Design one half of the clamp that grips an aircraft's arm at the hub. The arm is a 30 mm tube, lined inside, lying midway between two plates 42 mm apart. The same half serves above and, turned over, below. From the clamp's centre, with x along the tube, four M3 bolts pass through plates and clamp at (±15.5, ±18) mm and draw everything together. The plates reach 24 mm outward along x and 23 mm to each side. On the vertical centre line an M3 × 8 cap screw, its head 5.5 mm across, pins the tube; its point must end 10 mm from the tube's axis, and its head, which lies under a 26 mm window in the plate, may be flush with the clamp at most. The rotor lifts with up to 50 N, 322.5 mm from the centre, so the joint bears 16 N m. Weight counts. With twelve on each aircraft, 4,800 are needed a year.

The section across the tube is the same along the whole length, so the half is sawn from an aluminium 6063-T6 profile, then drilled, pocketed and anodised. One profile and one program serve top and bottom.

It is 46 mm long and 44 mm wide, just inside the plates' edges. Each half stops 0.5 mm short of the tube's middle. The 1 mm slit makes the bolts squeeze the tube instead of closing metal on metal.

Weight comes out in two ways. Triangular windows run through the section and leave walls of 2.2 mm. Between the bolts, two pockets 23 mm long cut the seat away, so the clamp grips in two bands of 11.5 mm. Their centres lie 34.5 mm apart, and the arm's moment loads each with 16.1 / 0.0345 = 470 N.

A rib 10 mm wide stays between the pockets for the pin screw. Its counterbore, 6 mm across and 3 mm deep, puts the head's seat 18 mm from the axis, so an 8 mm screw ends at 10 mm.

The model, in FreeCAD:

```python
"""Root clamp top."""

import math

import FreeCAD as App
import Part
from FreeCAD import Vector

GAP = 42  # between the plates
M3_CLEAR = 3.4
TUBE_D = 30
PIN_HOLE = 3.1
CLAMP_W, CLAMP_SLIT, CLAMP_WALL, CLAMP_BOLT_Y = 44, 1, 2.2, 18
CLAMP_WINDOW_FROM, CLAMP_WINDOW_R = (5, 8.5), 1.6
ROOT_CLAMP_L, ROOT_BOLT_X, PIN_HEAD = 46, 15.5, (6, 3)
ROOT_POCKET_L, ROOT_POCKET_R = 23, 4.2


def corners(x, y):
    return [(x, y), (-x, y), (-x, -y), (x, -y)]


def both_sides(shape):
    return [shape, shape.mirror(Vector(0, 0, 0), Vector(0, 1, 0))]


def clamp_window(length):
    """A triangular window beside the tube, with rounded corners."""
    r = CLAMP_WINDOW_R
    # centres of the corner roundings
    right = CLAMP_W / 2 - CLAMP_WALL - r
    top = GAP / 2 - CLAMP_WALL - r
    bottom = CLAMP_WINDOW_FROM[1] + r
    reach = TUBE_D / 2 + CLAMP_WALL + r
    high, low = math.asin(top / reach), math.asin(bottom / reach)
    high_y, low_y = reach * math.cos(high), reach * math.cos(low)

    def point(y, z):
        return Vector(-length / 2, y, z)

    def arc(y, z, radius, start, end):
        points = [point(y + radius * math.cos(a), z + radius * math.sin(a))
                  for a in (start, (start + end) / 2, end)]
        return Part.Arc(*points).toShape()

    def line(start, end):
        return Part.LineSegment(point(*start), point(*end)).toShape()

    wire = Part.Wire([
        arc(high_y, top, r, math.pi / 2, math.pi + high),
        arc(0, 0, reach - r, high, low),
        arc(low_y, bottom, r, math.pi + low, 1.5 * math.pi),
        line((low_y, bottom - r), (right, bottom - r)),
        arc(right, bottom, r, -math.pi / 2, 0),
        line((right + r, bottom), (right + r, top)),
        arc(right, top, r, 0, math.pi / 2),
        line((right, top + r), (high_y, top + r)),
    ])
    return Part.Face(wire).extrude(Vector(length, 0, 0))


def clamp_half(length, bolts):
    """Half a tube clamp: a seat, two bolting flanges and two triangular windows."""
    low, high = CLAMP_SLIT / 2, GAP / 2
    half = Part.makeBox(length, CLAMP_W, high - low, Vector(-length / 2, -CLAMP_W / 2, low))
    half = half.cut(Part.makeCylinder(TUBE_D / 2, length + 2, Vector(-length / 2 - 1, 0, 0), Vector(1, 0, 0)))
    half = half.removeSplitter()
    long_edges = [e for e in half.Edges
                  if e.BoundBox.XLength > length - 0.01
                  and min(abs(e.CenterOfMass.z - low), abs(e.CenterOfMass.z - high)) < 0.001]
    half = half.makeFillet(0.6, long_edges)
    for window in both_sides(clamp_window(length)):
        half = half.cut(window)
    for x, y in bolts:
        half = half.cut(Part.makeCylinder(M3_CLEAR / 2, GAP, Vector(x, y, 0)))
    return half


def root_pockets():
    """Between the bolts the seat is cut away beside a rib for the pin screw, so that the clamp grips in two bands"""
    inner, outer = CLAMP_WINDOW_FROM[0], CLAMP_W / 2 - CLAMP_WALL
    pocket = Part.makeBox(ROOT_POCKET_L, outer - inner, GAP / 2 - CLAMP_WALL, Vector(-ROOT_POCKET_L / 2, inner, 0))
    pocket = pocket.makeFillet(ROOT_POCKET_R, [e for e in pocket.Edges if e.BoundBox.ZLength > 1])
    return both_sides(pocket)


clamp = clamp_half(ROOT_CLAMP_L, corners(ROOT_BOLT_X, CLAMP_BOLT_Y))
for pocket in root_pockets():
    clamp = clamp.cut(pocket)
clamp = clamp.cut(Part.makeCylinder(PIN_HOLE / 2, GAP / 2))
clamp = clamp.cut(Part.makeCylinder(PIN_HEAD[0] / 2, PIN_HEAD[1], Vector(0, 0, GAP / 2 - PIN_HEAD[1])))

result = clamp.removeSplitter()
Part.show(result)
```
